Two of these, one at each end, hold nine lithium cells (21.2 mm across, 70.4 long, 69 g each) as one pack that a closely fitting tube slides over; 3,000 a year, in dry air beside warm cells, so the material must not feed a fire. From the tube's axis, looking along it, cells sit at 11.2 and 33.6 either side at 6.5 up, at 0 and 22.4 either side at 12.9 down, and at 11.2 either side at 32.3 down; the tube's narrowest bore has a radius of 47 mm, and a tray whose underside is 20 up is screwed down into each holder at 22.4 either side. Thin metal strips that reach 7 mm round each cell's centre join the cell ends, with 8 mm tongues leading out at (±28.5, -29) and (±39, -12), and they differ between the two ends.

One mould can serve both ends if its face suits every strip. The 1.2 mm lips that stop the cells are therefore cut away along all four strip outlines and their mirror images, with 0.4 mm play.

Flame-rated PC-ABS V0 is injection moulded, drawn along the cells. Each pocket grips 7.8 mm of a can; its bore opens from 21.3 to about 21.5 mm, which gives draft and a lead-in. Walls are 1.3 mm outside and about 1 mm between cells, all that the 22.4 mm pitch leaves.

Four skids reach a radius of 46.7 mm, so the pack slides through the 47 mm bore on plastic and not on its cells. Two lie low, where most of the weight comes down.

Two blocks rise to the tray. Their 1.75 mm pilot holes, for 2.2 mm thread-forming screws, run across the pull and are drilled afterwards.

CAD program (CadQuery, mm):

```python
"""Cell holder."""

import math
import cadquery as cq

SIDES = (1, -1)
PILOT_22 = 1.75
TRAY_UP = 20
CELL_D = 21.2
CELL_PITCH = 22.4
CELL_UP = 6.5
HOLDER_DEPTH = 9
HOLDER_LIP = 1.2
SKID_R, SKID_ANGLES = 46.7, (25, 155, 251, 289)  # they carry the pack in the tube
TONGUES = {"minus": (-28.5, -29), "low": (28.5, -29), "high": (39, -12), "plus": (-39, -12)}  # each strip's lead is soldered here, 6 mm clear of the cans
TONGUE_WIDTH = 8
STRIP_PLAY = 0.4


def spun(profile):
    """A solid of revolution about Z from (radius, height) corners."""
    return cq.Workplane("XZ").polyline(profile).close().revolve(360, (0, 0, 0), (0, 1, 0))


def post(x, y, d, start, end, draft=0.5):
    """An upright round of diameter d at start, which grows by its draft toward end."""
    far = d / 2 + abs(end - start) * math.tan(math.radians(draft))
    return spun([(0, start), (d / 2, start), (far, end), (0, end)]).translate((x, y, 0))


def tapered(x, y, width, height, corner, depth, draft=1.0):
    """An upright rounded rectangle, growing by its draft over its depth."""
    grow = depth * math.tan(math.radians(draft))
    near = cq.Sketch().rect(width, height).vertices().fillet(corner)
    far = cq.Sketch().rect(width + 2 * grow, height + 2 * grow).vertices().fillet(corner + grow)
    return (
        cq.Workplane("XY")
        .placeSketch(near, far.moved(cq.Location(cq.Vector(0, 0, depth))))
        .loft(ruled=True)
        .translate((x, y, 0))
    )


def joined(forms):
    body = forms[0]
    for form in forms[1:]:
        body = body.union(form)
    return body


def cell_groups():
    """Three cells in parallel to each group: low, to port, to starboard, in the order of their voltages."""
    p, drop = CELL_PITCH, CELL_PITCH * math.sin(math.radians(60))
    flanks = [[(side * p / 2, CELL_UP), (side * 1.5 * p, CELL_UP), (side * p, CELL_UP - drop)] for side in SIDES]
    return [[(0, CELL_UP - drop), (p / 2, CELL_UP - 2 * drop), (-p / 2, CELL_UP - 2 * drop)], *flanks]


def bar(a, b, width):
    """A round-ended bar from a to b, as deep as the lip."""
    dx, dy = b[0] - a[0], b[1] - a[1]
    return (
        cq.Workplane("XY")
        .center((a[0] + b[0]) / 2, (a[1] + b[1]) / 2)
        .slot2D(math.hypot(dx, dy) + width, width, math.degrees(math.atan2(dy, dx)))
        .extrude(HOLDER_LIP)
    )


def strip_room(more=0.0):
    """Room for the cell strips; their tongues reach into gaps beside the cells, so that no soldering heats them."""
    low, port, starboard = cell_groups()
    pads = [
        cq.Workplane("XY").polyline(cells).close().offset2D(7 + more).extrude(HOLDER_LIP)
        for cells in (low, port, starboard)
    ]
    links = [(low[0], port[2]), (low[0], starboard[2]), (port[0], starboard[0])]
    roots = {"minus": low[2], "low": low[1], "high": port[2], "plus": starboard[2]}
    return joined(
        pads
        + [bar(a, b, 13 + 2 * more) for a, b in links]
        + [bar(root, TONGUES[which], TONGUE_WIDTH + 2 * more) for which, root in roots.items()]
    )


cells, r = sum(cell_groups(), []), CELL_D / 2

holder = joined(
    [post(x, y, CELL_D + 2.6, 0, HOLDER_DEPTH, 0.6) for x, y in cells]
    + [tapered(side * CELL_PITCH, TRAY_UP - 4.5, 6, 8.9, 0.5, HOLDER_DEPTH, 0.55) for side in SIDES]
    + [
        tapered(SKID_R - 4, 0, 8, 2.4, 1, HOLDER_DEPTH, 0.6).rotate((0, 0, 0), (0, 0, 1), a)
        for a in SKID_ANGLES
    ]
)

# the lips are open where a strip lies on the cells' ends
holder = holder.cut(strip_room(STRIP_PLAY))

pocket = spun([(0, 0), (8, 0), (8, HOLDER_LIP), (r + 0.05, HOLDER_LIP), (r + 0.13, HOLDER_DEPTH), (0, HOLDER_DEPTH)])
for x, y in cells:
    holder = holder.cut(pocket.translate((x, y, 0)))

pilots = (
    cq.Workplane("XZ", origin=(0, TRAY_UP + 1, 0))
    .pushPoints([(side * CELL_PITCH, HOLDER_DEPTH / 2) for side in SIDES])
    .circle(PILOT_22 / 2)
    .extrude(8.6)
)

result = holder.cut(pilots)
```
